We need the sloping plate that closes the hull of a remote-controlled mine-clearing vehicle between belly and nose. Mines go off ahead of it, and stones scrape it.

Datum: the belly plate's front lower edge. The belly is 15.9 mm thick and ends square. The upright nose plate is 12.7 mm thick, its outer face 350 mm ahead of the datum, its lower inner edge 187.7 mm up. The outer faces of chin and nose would meet 180 mm up. The side walls' inner faces are 1,624.6 mm apart, and the walls' lower edges end flush with the chin's outer face. All joints are welded from outside.

Two lugs, 50.8 mm thick, are welded underneath, 420 mm each side of the centre, each below a 19 mm rib inside the hull. Each lug brings in up to 50 kN when the vehicle pushes its tool. Twelve a year.

The plate faces blast and abrasion, so I use wear steel of 450 HB, 12.7 mm thick like the nose. How it stands up to mines has to be tested.

It stays flat. Folding chin and nose from one hard plate would need a wide bend radius, and a separate plate can be cut out when it is damaged. It is plasma-cut as a plain rectangle, 1,624.6 mm wide to fit between the walls, then bevelled on three edges, and preheated for welding. Square side edges would butt flush against the walls and leave no groove to weld from outside, so both have a 45° bevel on the outer side, 10.7 mm deep, which leaves a 2 mm land.

The length is the one subtle size. The outer faces are 394 mm long from corner to corner, but the plate is only 379 mm: 6.5 mm shorter at the belly and 7.7 mm at the nose. Its inner edges then just touch its neighbours, and each joint opens outward as a vee. At the nose it opens 63°, which the welder can fill. At the belly a square end would open it only 27°, too narrow to fuse down to the root. The plate's lower end is therefore bevelled by a further 20°, which takes another 4.6 mm off the outer face, leaves the inner edge where it is and opens the vee to 47°.

It needs no holes. The lugs sit in line with the ribs, so their 50 kN goes through the plate's thickness and doesn't bend it between supports.

The model, in CadQuery:

```python
"""Chin plate, drawn flat: x runs up the slope from the belly plate's front lower edge, y across the hull from its middle, z inward from the outer face.
NOSE holds the outer corners of chin and nose in the side view, measured from the vehicle's own origin; the first is the belly's edge."""

import math
import cadquery as cq

T13 = 12.7


def heading(a, b):
    return math.degrees(math.atan2(b[1] - a[1], b[0] - a[0]))


def tan(angle):
    return math.tan(math.radians(angle))


SPONSON_Z = 1125
BELLY_Z = 400
NOSE_X = 1910
TUB_Y = 825
TUB_IN = TUB_Y - T13
BELLY_X = -1710
BELLY_L = 1090
NOSE = [(BELLY_X + 3 * BELLY_L, BELLY_Z), (NOSE_X, 580), (NOSE_X, SPONSON_Z)]  # flat plates of wear steel, which face the blast
NOSE_SLOPE = heading(*NOSE[:2])
NOSE_VEE = T13 * tan(45 - NOSE_SLOPE / 2)  # the plates' inner edges meet, which leaves a vee for the weld
BELLY_BEVEL = 20  # degrees off square at the lower end, which opens the vee at the belly to 47
SIDE_LAND = 2  # left square on the side edges, inside their 45 degree bevels

lower, upper = T13 * tan(NOSE_SLOPE), math.dist(*NOSE[:2]) - NOSE_VEE

result = (
    cq.Workplane("XZ")
    .polyline([(lower + T13 * tan(BELLY_BEVEL), 0), (upper, 0), (upper, T13), (lower, T13)])
    .close()
    .extrude(TUB_IN, both=True)
    .edges("|X")
    .edges("<Z")
    .chamfer(T13 - SIDE_LAND)  # the outer face's side edges
)
```
